A boat's thruster needs a ring round its 76 mm propeller that guides the water and carries 50 N of thrust to the mount, two a year, in fresh water with sand. From the motor hub's after face, forward positive, the blade tips sweep -22 to -10 mm; four arms at top, bottom and sides end in shoes 10 wide, 9 long and 4 high, with outer faces at 43 mm radius, from -6 to 3 mm, each with a 2.4 mm radial pilot hole, while four tail vanes midway between them end in shoes 8 wide, 10 long and 7 high, at 42 mm radius, from -39.5 to -29.5 mm, two of them threaded M3. The mount's flat face lies 49 mm above the axis, with four M3 screws on a 19 mm square centred at -20.5 mm, and nothing may reach 54 mm below the axis, where the ground is.

Two rings a year with pockets facing both ways suit powder printing in PA12; a mould would need slides.

The bore is 77.5 mm, which leaves 0.75 mm at the blade tips, and stays straight past both edges of the blades. Ahead it opens into a rounded lip; behind, it widens by 1.5 mm a side. The outside is 97 mm across and 48 mm long.

The arms' pockets open forward and the vanes' pockets open aft, so motor and tail go in from opposite ends and the tail comes off alone. Countersunk radial screws hold both. Going ahead, the arms pull out of their pockets, so four screws carry 50 / 4 = 12.5 N each in shear; astern, the shoes bear on the pocket floors.

The foot has holes for four threaded inserts. Thrust on a 49 mm lever gives 2.45 N m, about 64 N in each of two screws.

CAD program (CadQuery, mm):

```python
"""Nozzle. z runs forward along the axis from the motor hub's after face, and y is up."""

import cadquery as cq

CLEAR = {2: 2.4, 3: 3.4, 4: 4.5, 5: 5.5, 6: 6.6}  # clearance holes for screws
NOZZLE_D, NOZZLE_BORE, NOZZLE_FORE, NOZZLE_AFT = 97, 77.5, 6, -42
MOUNT_Y, MOUNT_Z, MOUNT_PITCH = 49, -20.5, 19  # the usual thruster foot: four M3 on a 19 mm square
ARMS, ARM_Z, SHOE, SHOE_R, ARM_SCREW_R = 4, -1.5, (10, 9, 4), 43, 48.2
VANE_Z, VANE_SHOE, VANE_R, VANE_SCREW_R = -34.5, (8, 10, 7), 42, 45.2  # the tail cone's vanes stand in pockets of the nozzle that are open aft
PRINT_PLAY = 0.2
ROTOR_AFT = -26
POD_GAP = 1
INSERT_D = 4
INSERT_L = 4
SKYWARD = cq.Location((0, 0, 0), (1, 0, 0), -90)  # turns a hole's z up, to y
TURNS = [cq.Location((0, 0, 0), (0, 0, 1), 360 / ARMS * k) for k in range(ARMS)]
HALF_TURNS = [cq.Location((0, 0, 0), (0, 0, 1), 360 / ARMS * (k + 0.5)) for k in range(ARMS)]
ARM_SCREWS = [turn * cq.Location((0, ARM_SCREW_R, ARM_Z)) * SKYWARD for turn in TURNS]
VANES = [turn * cq.Location((0, VANE_R, VANE_Z)) * SKYWARD for turn in HALF_TURNS]
TAIL_SCREWS = [vane * cq.Location((0, 0, VANE_SCREW_R - VANE_R)) for vane in VANES[::2]]


def outline(corners):
    """A polygon of corners (u, v, radius)."""
    points = [corner[:2] for corner in corners]
    sketch = cq.Sketch().polygon(points + points[:1])
    for u, v, radius in corners:
        sketch = sketch.reset().vertices(cq.selectors.NearestToPointSelector((u, v, 0))).fillet(radius)
    return sketch.reset()


def countersunk(d, head, sunk, depth):
    """What a countersunk screw needs, from the top of its head down."""
    return (
        cq.Workplane("XZ")
        .polyline([(0, sunk), (head / 2, sunk), (head / 2, 0), (d / 2, (d - head) / 2), (d / 2, -depth), (0, -depth)])
        .close()
        .revolve(360, (0, 0, 0), (0, 1, 0))
    )


outer, inner, tail = NOZZLE_D / 2, NOZZLE_BORE / 2, ROTOR_AFT - 2 * POD_GAP
profile = outline([
    (outer - 6, NOZZLE_FORE, 2), (outer, NOZZLE_FORE, 3), (outer, -14, 60), (outer - 4, NOZZLE_AFT, 1.5),
    (inner + 1.5, NOZZLE_AFT, 1.5), (inner, tail, 40), (inner, -6, 20),
])
nozzle = cq.Workplane("XZ").placeSketch(profile).revolve(360, (0, 0, 0), (0, 1, 0))

foot_height = MOUNT_Y - SHOE_R + 1
foot = (
    cq.Workplane("XZ", origin=(0, MOUNT_Y, MOUNT_Z))
    .rect(MOUNT_PITCH + 11, MOUNT_PITCH + 11)
    .extrude(foot_height)
    .edges("|Y")
    .fillet(5.5)
)
foot = foot.union(
    cq.Workplane("XZ", origin=(0, MOUNT_Y, (MOUNT_Z + ARM_Z) / 2))
    .slot2D(ARM_Z - MOUNT_Z + 11, 11, 90)
    .extrude(foot_height)
)
nozzle = nozzle.union(foot)

# pockets for the vanes' shoes
vane_pocket = (
    cq.Workplane("XY")
    .box(VANE_SHOE[0] + 2 * PRINT_PLAY, 2 * VANE_SHOE[1], VANE_SHOE[2], centered=(True, False, False))
    .translate((0, -VANE_SHOE[1] / 2, PRINT_PLAY - VANE_SHOE[2]))
)
for vane in VANES:
    nozzle = nozzle.cut(cq.Workplane(obj=vane_pocket.val().moved(vane)))

# pockets for the arms' shoes
arm_pocket = (
    cq.Workplane("XY")
    .box(SHOE[0] + 2 * PRINT_PLAY, 2 * SHOE[2], 2 * SHOE[1], centered=(True, False, False))
    .translate((0, SHOE_R + PRINT_PLAY - 2 * SHOE[2], ARM_Z - SHOE[1] / 2))
)
for turn in TURNS:
    nozzle = nozzle.cut(cq.Workplane(obj=arm_pocket.val().moved(turn)))

screw = countersunk(CLEAR[3], 6.9, 2, 6)
for place in ARM_SCREWS + TAIL_SCREWS:
    nozzle = nozzle.cut(cq.Workplane(obj=screw.val().moved(place)))

nozzle = nozzle.cut(
    cq.Workplane("XZ", origin=(0, MOUNT_Y, MOUNT_Z))
    .rarray(MOUNT_PITCH, MOUNT_PITCH, 2, 2)
    .circle(INSERT_D / 2)
    .extrude(INSERT_L + 1.5)
)

result = nozzle
```
